- Bridges the gap between two sheet covers on a robot's elbow, so that the motor leads passing between them stay shielded.
- The covers' facing surfaces are flat, parallel and 23 mm apart.
- The lower cover has a slot 68 mm wide and 155 mm long. One end is closed; the other is open at the cover's edge.
- The upper cover has a window 68 × 104 mm, directly above the slot and starting at its closed end.
- Room, apart from the flange: 86 mm across the slot, centred on it. A lug at the lower cover's open edge stands up 43 mm to one side of the slot's middle, and passes the duct when that cover slides off. Lengthwise, from 25 mm before the closed end to the open edge.
- The duct stays with the upper cover. A separate 2 mm flange, 64 mm long, is welded to its long side away from the lug, flush with the upper end, and is held to that cover by two M4 screws. The lower one slides off past it for service.
- Splashes and hot drops; no load.
- 300 a year.

This is a short ring with straight sides, and a slice of box tube already has that shape. I take 160 × 80 × 2 mm steel tube and saw it to length, which saves bending and closing a strip.

The 80 mm side spans the 68 mm slot with 4 mm to spare inside each wall. The 160 mm side starts 6 mm before the slot's closed end and stops 1 mm short of the open edge, so it covers nearly the whole slot and not just the window above.

The length is 22.5 mm in a 23 mm gap. The upper end meets the cover that it belongs to, and the lower end stays 0.5 mm clear, so the other cover slides away without scraping. The tube's inner corners have a 2 mm radius.

CAD program (FreeCAD, mm):

```python
"""Cable duct. A length of 160 x 80 x 2 box tube between the two elbow covers.

The origin lies outside the duct. The lower cover's face is z = 79 and the upper one's z = 102.
The slot's middle is x = -46; it runs from its closed end at y = -82 to the open edge at y = 73.
"""

import FreeCAD as App
import Part
from FreeCAD import Vector


def slab(x0, x1, y0, y1, radius, low, high):
    """Extrudes a rounded box outline from one level to another."""
    box = Part.makeBox(x1 - x0, y1 - y0, high - low, Vector(x0, y0, low))
    upright = [e for e in box.Edges if abs(e.Vertexes[0].Z - e.Vertexes[1].Z) > 1]
    return box.makeFillet(radius, upright)


SHEET = 2
J3_HIGH = 79
J4_LOW = 102
J4_FAR = 72
PLAY = 0.5  # between covers that come apart
DUCT = (-86, -6, J4_FAR - 160, J4_FAR)

x0, x1, y0, y1 = DUCT
part = slab(x0, x1, y0, y1, 4, J3_HIGH + PLAY, J4_LOW)
part = part.cut(slab(x0 + SHEET, x1 - SHEET, y0 + SHEET, y1 - SHEET, SHEET, J3_HIGH, J4_LOW))

result = part
Part.show(result)
```
